Design the plate that carries a servo motor on the back of a shoulder reducer and shuts in its grease. Two go into each robot, so 200 a year.

Measure from the reducer's end face, z outward, in mm. The reducer has a raised register 353 across and 6 high. An O-ring, 330 × 3.55, lies in a groove in the register's end and seals against your plate. Thirty-two M12 screws on a 374 circle pass through your plate and the reducer's case into the turret, and so also hold the case against 17.5 kN m. Gear wheels end level with z = 0, out to a radius of 104. The plate lies in a turret bore of 402. The motor's face must sit at z = 64: pilot 114.3, four M12 on a 200 circle, mass 35 kg, length 309. A 60 hub turns through the middle and needs a 60 × 80 × 8 seal. Grease must be pumped in, and the room vented, from outside. Expect brick dust.

The motor stands 64 above a flange 399 across. Cut from solid, most of that height would become chips; at 200 a year a sand casting in grey iron gives the stepped shape directly.

The rim is 25 thick. Counterbores 12 deep leave 13 under the 32 screw heads. At the reducer's peak each screw's share is 17,500 / 0.187 / 32 = 2.9 kN, carried by friction in the clamped joint.

The rim has only 1.5 round it in the turret's bore, and less than 3 of iron outside the counterbores. A sand casting this wide can be 1.5 out on the radius. So the rim is cast 3 larger in radius and turned to 399, in one chucking with the recess.

Underneath, a 353 recess fits over the register and centres the motor on the reducer. Its floor stands 0.1 off the register and presses the O-ring. General tolerances would allow the recess ±0.5, and the motor's pilot and the seal's seat ±0.3, too much to centre a motor or hold a seal. So recess and pilot are held to H7, and the seat to H8. A cast hollow inside it clears the gear wheels by 13. A square pedestal, 186 across, carries the four motor threads. Below the pilot the bore steps to 80 for the seal, then to 66 round the hub. An M6 and an M8 grease port lie on opposite sides, 115 from the centre, outside the pedestal.

CAD program (FreeCAD, mm):

```python
"""Motor plate. Here z runs from the reducer's output face, so the brief's z = 0 lies at 125."""

import math
import FreeCAD as App
import Part
from FreeCAD import Vector

DRAFT = 1  # degrees, on all castings
PITCH = {3: 0.5, 4: 0.7, 5: 0.8, 6: 1, 8: 1.25, 10: 1.5, 12: 1.75, 16: 2, 20: 2.5, 24: 3, 30: 3.5}
TAP_DRILL = {3: 2.5, 4: 3.3, 5: 4.2, 6: 5, 8: 6.8, 10: 8.5, 12: 10.2, 16: 14, 20: 17.5, 24: 21}
CLEARANCE = {3: 3.4, 4: 4.5, 5: 5.5, 6: 6.6, 8: 9, 10: 11, 12: 13.5, 16: 17.5, 20: 22, 24: 25}
COUNTERBORE = {5: 10.5, 6: 11, 8: 15, 10: 18, 12: 19.5, 16: 26, 20: 33}

DOWN = Vector(0, 0, -1)
UP = Vector(0, 0, 1)


def polar(radius, angle):
    return radius * math.cos(math.radians(angle)), radius * math.sin(math.radians(angle))


def ring(z, circle, angles, start=0):
    """Places on a bolt circle: so many at even steps, or at the angles listed."""
    angles = [360 * k / angles for k in range(angles)] if isinstance(angles, int) else angles
    return [Vector(*polar(circle / 2, start + a), z) for a in angles]


def bore(part, places, *steps, lead=0, inward=DOWN):
    """Cuts a stepped hole at each place: (diameter, depth) from the face inward, with a lead-in chamfer at its mouth."""
    tools = []
    for place in places:
        start = lead
        if lead:
            radius = steps[0][0] / 2
            tools.append(Part.makeCone(radius + lead, radius, lead, place, inward))
        for diameter, depth in steps:
            tools.append(Part.makeCylinder(diameter / 2, depth - start, place + inward * start, inward))
            start = depth
    return part.cut(tools)


def tap(part, places, size, depth):
    """Blind threads, drilled three pitches deeper."""
    return bore(part, places, (size, depth), (TAP_DRILL[size], depth + 3 * PITCH[size]))


def counterbore(part, places, size, seat, through):
    return bore(part, places, (COUNTERBORE[size], seat), (CLEARANCE[size], through))


def grease_port(part, place, size, wall):
    return bore(part, [place], (size, 10), (TAP_DRILL[size], wall))


def top_edges(body, z):
    return [e for e in body.Edges if e.BoundBox.ZMin > z - 0.1]


def slab(radius, z0, z1, edge):
    """A round cast boss from z0 to z1, with draft upward and a rounded top edge."""
    less = (z1 - z0) * math.tan(math.radians(DRAFT))
    body = Part.makeCone(radius, radius - less, z1 - z0, Vector(0, 0, z0))
    return body.makeFillet(edge, top_edges(body, z1))


def rounded_square(centre, radius, z):
    """A closed line that runs anticlockwise round four equal circles at (+-centre, +-centre)."""
    arcs = []
    for x, y, start in ((-centre, -centre, 180), (centre, -centre, 270), (centre, centre, 0), (-centre, centre, 90)):
        points = []
        for angle in (start, start + 45, start + 90):
            dx, dy = polar(radius, angle)
            points.append(Vector(x + dx, y + dy, z))
        arcs.append(points)
    edges = []
    for arc, following in zip(arcs, arcs[1:] + arcs[:1]):
        edges += [Part.Arc(*arc).toShape(), Part.LineSegment(arc[2], following[0]).toShape()]
    return Part.Wire(edges)


MAIN_MOTOR = dict(pilot=114.3, circle=200)
SHOULDER_REDUCER = dict(case=353, case_circle=374, case_screws=32, register=6)

PLATE_SEAT, PLATE_RIM, MOTOR_SEAT = 125, 150, 189  # motor plate, from a reducer's output face
PLATE_GREASE = ring(160, 230, (90, 270))  # inlet, and the plug that drains or vents the gear room; the outlet lies beyond the reducer


def motor_plate_skin():
    # The rim is turned to 399, in one chucking with the recess
    rim = Part.makeCylinder(399 / 2, PLATE_RIM - PLATE_SEAT, Vector(0, 0, PLATE_SEAT))
    rim = rim.makeChamfer(1, top_edges(rim, PLATE_RIM))
    boss = slab(165, 140, 160, 4)
    less = (MOTOR_SEAT - 150) * math.tan(math.radians(DRAFT))
    block = Part.makeLoft([rounded_square(73, 20, 150), rounded_square(73, 20 - less, MOTOR_SEAT)], True, True)
    skin = rim.multiFuse([boss, block]).removeSplitter()
    return skin.cut(slab(148, 110, 138, 6))


def make_motor_plate():
    seat = Vector(0, 0, MOTOR_SEAT)
    cover = motor_plate_skin()
    cover = bore(cover, [seat], (MAIN_MOTOR["pilot"], 8), (80, 26), (66, 60), lead=1)  # the seal's seat, 80, is held to H8
    cover = tap(cover, ring(MOTOR_SEAT, MAIN_MOTOR["circle"], 4, 45), 12, 22)
    cover = bore(cover, [Vector(0, 0, PLATE_SEAT)], (SHOULDER_REDUCER["case"], SHOULDER_REDUCER["register"] + 0.1), lead=1, inward=UP)  # centres the motor on the reducer
    cover = counterbore(cover, ring(PLATE_RIM, SHOULDER_REDUCER["case_circle"], SHOULDER_REDUCER["case_screws"]), 12, 12, 26)
    inlet, outlet = PLATE_GREASE
    cover = grease_port(cover, inlet, 6, 30)
    cover = grease_port(cover, outlet, 8, 30)
    return cover.removeSplitter()


result = make_motor_plate()
Part.show(result)
```
